- One part holds down both the loudspeaker and the slide switch inside a toy robot's back.
- Datum: the speaker's axis, and the inner face of the back; heights from that face.
- Speaker: 36 across, 12 g. Its magnet is 18 across and ends at 7.5; a foam pad 8 × 1.5 on it should be squeezed to 1.0.
- Switch: centred 30.5 to one side, 5.5 wide and 10.6 long, top at 5.0. Two solder tags stand 3 mm up from it, 3.5 each side of its middle, with wires on them.
- Two posts, 5.2 across, at 21.5 each side of the axis on the line to the switch, tops at 8.5. They take 2.6 mm screws with 4.9 mm heads.
- The switch is pushed by a child's finger from outside.
- 100,000 a year; dry interior.

The posts already stand at the right height: a flat underside on them leaves 1.0 mm over the magnet, which squeezes the foam by a third. So the clamp is a straight bar from post to post, in moulded ABS.

The span is 43 mm. A flat strip of 1.6 would be soft, so I make it a shallow tray: a 1.6 floor with a rim 1.4 thick, 3.2 high in all. The tray is 5.6 wide inside, and the screw heads lie in it on the thin floor.

Past one post the bar runs on to the switch. There it narrows from 8.4 to 4 mm, which leaves the solder tags and their wires free on both sides. A 2.8 mm peg hangs down 3.5 mm between the tags and rests on the switch's top, so a finger can't push the switch out of its seat. Everything draws in one direction, so a plain two-part mould makes it.

The model, in build123d:

```python
"""Speaker clamp. Holds down the speaker and the switch.
Z is the speaker's axis; z = 0 is the clamp's underside, on the posts' tops, 8.5 above the back's inner face."""

import math
from build123d import *

DRAFT = 0.7
CLEARANCE = 2.9
SEAT = 1.6
SWITCH_SIZE = (5.5, 10.6, 5)
SPEAKER_HIGH = 7.5
FOAM_GAP = 1
SWITCH_X = 30.5
CLAMP_X = 21.5


def tan(degrees):
    return math.tan(math.radians(degrees))


def polygon_offset(points, by):
    """The polygon with each side moved outward."""
    turn = math.copysign(1, sum(a[0] * b[1] - b[0] * a[1] for a, b in zip(points, [*points[1:], points[0]])))
    out = []
    for before, p, after in zip([points[-1], *points[:-1]], points, [*points[1:], points[0]]):
        u, v = (Vector(*p) - Vector(*before)).normalized(), (Vector(*after) - Vector(*p)).normalized()
        shift = Vector(u.Y + v.Y, -u.X - v.X) * (turn * by / (1 + u.dot(v)))
        out.append((p[0] + shift.X, p[1] + shift.Y))
    return out


def outline(points, z, radius=0.0, grow=0.0):
    """A closed polygon with rounded corners at height z, grown outward."""
    moved = [Vector(x, y, z) for x, y in polygon_offset(points, grow)]
    if not radius:
        return Wire.make_polygon(moved)
    turn = sum(a.cross(b).Z for a, b in zip(moved, [*moved[1:], moved[0]]))
    arcs = []
    for before, p, after in zip([moved[-1], *moved[:-1]], moved, [*moved[1:], moved[0]]):
        u, v = (before - p).normalized(), (after - p).normalized()
        half = math.acos(u.dot(v)) / 2
        r = max(radius + (grow if v.cross(u).Z * turn > 0 else -grow), 0.3)
        leg = min(r / math.tan(half), 0.47 * (before - p).length, 0.47 * (after - p).length)
        arcs.append((p + u * leg, p + (u + v).normalized() * (leg * (1 - math.sin(half)) / math.cos(half)), p + v * leg))
    return Wire([e for a, b in zip(arcs, [*arcs[1:], arcs[0]]) for e in (Edge.make_three_point_arc(*a), Edge.make_line(a[2], b[0]))])


def prism(points, z0, z1, radius=0.0, grow=0.0, draft=DRAFT):
    """A drafted extrusion of a rounded polygon: true to size at z0, it narrows toward z1."""
    if not draft:
        return Solid.extrude(Face(outline(points, z0, radius, grow)), (0, 0, z1 - z0))
    return Solid.make_loft([outline(points, z0, radius, grow), outline(points, z1, radius, grow - abs(z1 - z0) * tan(draft))], ruled=True)


def oblong(x0, x1, y0, y1):
    return [(x0, y0), (x1, y0), (x1, y1), (x0, y1)]


def turned(profile, at=(0, 0)):
    """A profile of (radius, z) revolved about an axis along Z."""
    return Solid.revolve(Face(Wire.make_polygon([(r, 0, z) for r, z in profile])), 360, Axis.Z).rotate(Axis.Z, 37).translate((*at, 0))


def post(at, d, z0, z1, draft=DRAFT):
    """A drafted cylinder: d across at z0, it narrows toward z1; with a negative draft it widens."""
    return turned([(0, z0), (d / 2, z0), (d / 2 - abs(z1 - z0) * tan(draft), z1), (0, z1)], at)


def cut(*tools):
    add(list(tools), mode=Mode.SUBTRACT)


with BuildPart() as clamp:
    side = [(-CLAMP_X - 4.2, 4.2), (CLAMP_X + 4, 4.2), (CLAMP_X + 6.5, 2), (SWITCH_X + 2, 2)]
    add(prism([*side, *((x, -y) for x, y in reversed(side))], 0, 2 * SEAT))
    cut(prism(oblong(-CLAMP_X - 2.8, CLAMP_X + 2.8, -2.8, 2.8), SEAT, 3 * SEAT, 2, draft=-DRAFT))
    add(post((SWITCH_X, 0), 2.8, 0.5, SWITCH_SIZE[2] - SPEAKER_HIGH - FOAM_GAP + 0.02))
    cut(*(post((s * CLAMP_X, 0), CLEARANCE, -1, 3, 0) for s in (1, -1)))

result = clamp.part
```
